Design the plate that carries two sonar heads inside the sloping belly of a survey vehicle, one plate a side, two a year. Positions are (a, b): a aft from the nose tip, b across the belly from the keel's edge, in mm.

- The plate spans from a bulkhead at a = 965 to a rib at a = 1,800. Room across: b = 0 to 710.
- Its outer face lies 60 inside the hull surface and takes the heads' backs.
- Transmitter, 16 kg, centre (1385, 625): M8 screws at ±386.5, ±31.
- Receiver, 9 kg, centre (1378, 300): M8 screws at ±86.5, ±165.
- Each head has a cable stub 28 across at its centre.
- Four posts, 24 across, stand on the outer face at a = 1268 and 1488, b = 183 and 493.
- Two stiffeners, 12 wide, run lengthwise at b = 46 and 536.
- Lifting shocks reach 3 g, in sea water.

The heads weigh 25 kg together, so a 3 g shock is 25 × 3 × 9.81 = 740 N. That is light for a plate held at both ends and stiffened along its length. I use 12 mm 6061-T6, laser-cut and welded in; 12 mm also gives the M8 screws one and a half diameters of thread.

The plate is 835 long, to meet bulkhead and rib, and runs from b = 40 to 690, so the transmitter's outer screws keep 34 mm of edge.

Two large windows, from b = 90 to 530, lighten it ahead of and behind the receiver. They leave a bridge 265 wide, which carries the receiver's screws and all four posts with about 10 mm to spare. The windows stop at the outer stiffener's edge. Two 40 mm holes pass the cable stubs.

The model, in FreeCAD:

```python
"""Sonar plate."""

import FreeCAD as App
import Part
from FreeCAD import Vector

NOSE_JOINT = 965
HEAVY, PLATE = 20, 12
FORE_RIB = 1810
BILGE_EDGE = 680
TRANSMITTER, TRANSMITTER_AT = (745, 122, 35), (1385, 625)  # length, width, standing out; a and b of the centre
RECEIVER, RECEIVER_AT = (145, 410, 8), (1378, 300)


def quad(x, y):
    return [(i * x, j * y) for i in (-1, 1) for j in (-1, 1)]


def windows(*boxes, radius):
    cutters = []
    for u0, u1, v0, v1 in boxes:
        box = Part.makeBox(u1 - u0, v1 - v0, 2 * PLATE, Vector(u0, v0, -PLATE))
        upright = [e for e in box.Edges if e.BoundBox.ZLength > PLATE]
        cutters.append(box.makeFillet(radius, upright))
    return cutters


def holes(points, diameter):
    return [Part.makeCylinder(diameter / 2, 2 * PLATE, Vector(x, y, -PLATE)) for x, y in points]


def tray(x0, x1, y0, y1, openings=(), threads=(), plain=()):
    """A flat plate, x along a and y along b, with the middle of its thickness on z = 0; threads and plain holes are (points, diameter)."""
    plate = Part.makeBox(x1 - x0, y1 - y0, PLATE, Vector(x0, y0, -PLATE / 2))
    cutters = windows(*openings, radius=20)
    for points, diameter in (*threads, *plain):
        cutters += holes(points, diameter)
    return plate.cut(cutters)


def around(size, centre, reach):
    """Four screws on a transducer's ears."""
    return [(centre[0] + u, centre[1] + v) for u, v in quad(size[0] / 2 + reach[0], size[1] / 2 + reach[1])]


TRANSMITTER_EARS, RECEIVER_EARS = (14, -30), (14, -40)

(y, u), wide = RECEIVER_AT, RECEIVER[0] / 2 + 60  # here y is the receiver's a and u its b; wide is half the bridge

result = tray(NOSE_JOINT, FORE_RIB - HEAVY / 2, 40, BILGE_EDGE + 10, [(1010, y - wide, 90, 530), (y + wide, 1760, 90, 530)],
            [(around(TRANSMITTER, TRANSMITTER_AT, TRANSMITTER_EARS) + around(RECEIVER, RECEIVER_AT, RECEIVER_EARS), 8)], [([RECEIVER_AT, TRANSMITTER_AT], 40)])
Part.show(result)
```
